Needed: 1,600 plain bearings a year for the folding arms of a delivery aircraft. Each arm has one above and one below.

- The bush sits in a 19.00 mm hole in a 2 mm aluminium deck and must stay there without glue.
- An anodised aluminium trunnion of 15.9 mm turns in it and ends flush with the deck's far face, with a lead 0.6 mm long.
- On the near side, the arm's flat shoulder, at least 24 mm wide, stands 1.0 mm from the deck. It must not rub on the deck.
- The arm swings through up to 55°, by hand, a few times a day. Play at the trunnion should stay under 0.1 mm.
- In flight the arm's end lifts with 32 N, 400 mm from the pivot. The two bushes take this moment, with their middles 31 mm apart. A sideways knock at the motor puts about 900 N on the lower one.
- Rain, dust, −20 to 50 °C, no lubrication.

The moment of 12.8 N m over 31 mm presses each bush sideways with about 410 N, so the knock's 900 N is the worst case. Beside the trunnion's lead, 15.9 × 2.35 mm remain to bear it, at 24 MPa, which phenolic laminate stands easily. It runs dry against anodised aluminium and creeps less than a soft plastic would in so thin a wall.

The outside is 19.06 mm, a press fit of 0.06 mm, with a 0.3 mm lead. Pressing closes the 16.00 mm bore by about as much, to 15.94 mm, so the trunnion keeps 0.04 mm of play.

A flange 24 mm across and 0.95 mm thick fills the gap to the arm's shoulder, less 0.05 mm. It keeps metal off metal and takes the arm's lift.

The bush is turned and bored in one chucking, so that bore and seat run true, and then parted off.

The model, in CadQuery:

```python
"""Pivot bush."""

import cadquery as cq

DECK_T = 2
DECK_GAP = 30
SLEEVE_D = 28
TRUNNION_D = 16
BUSH_D = 19
BUSH_PRESS = 0.06
KNUCKLE_D = 24


def turned(profile):
    """A closed profile of (diameter, z), revolved about Z."""
    points = [(d / 2, z) for d, z in profile]
    return cq.Workplane("XZ").polyline(points).close().revolve(360, (0, 0), (0, 1))


BUSH_FLANGE = (DECK_GAP - SLEEVE_D) / 2 - 0.05
BUSH_OUT = [(BUSH_D - 0.6, DECK_T), (BUSH_D + BUSH_PRESS, DECK_T - 0.3), (BUSH_D + BUSH_PRESS, 0), (KNUCKLE_D, 0), (KNUCKLE_D, -BUSH_FLANGE)]

result = turned([(TRUNNION_D, DECK_T), *BUSH_OUT, (TRUNNION_D, -BUSH_FLANGE)])
```
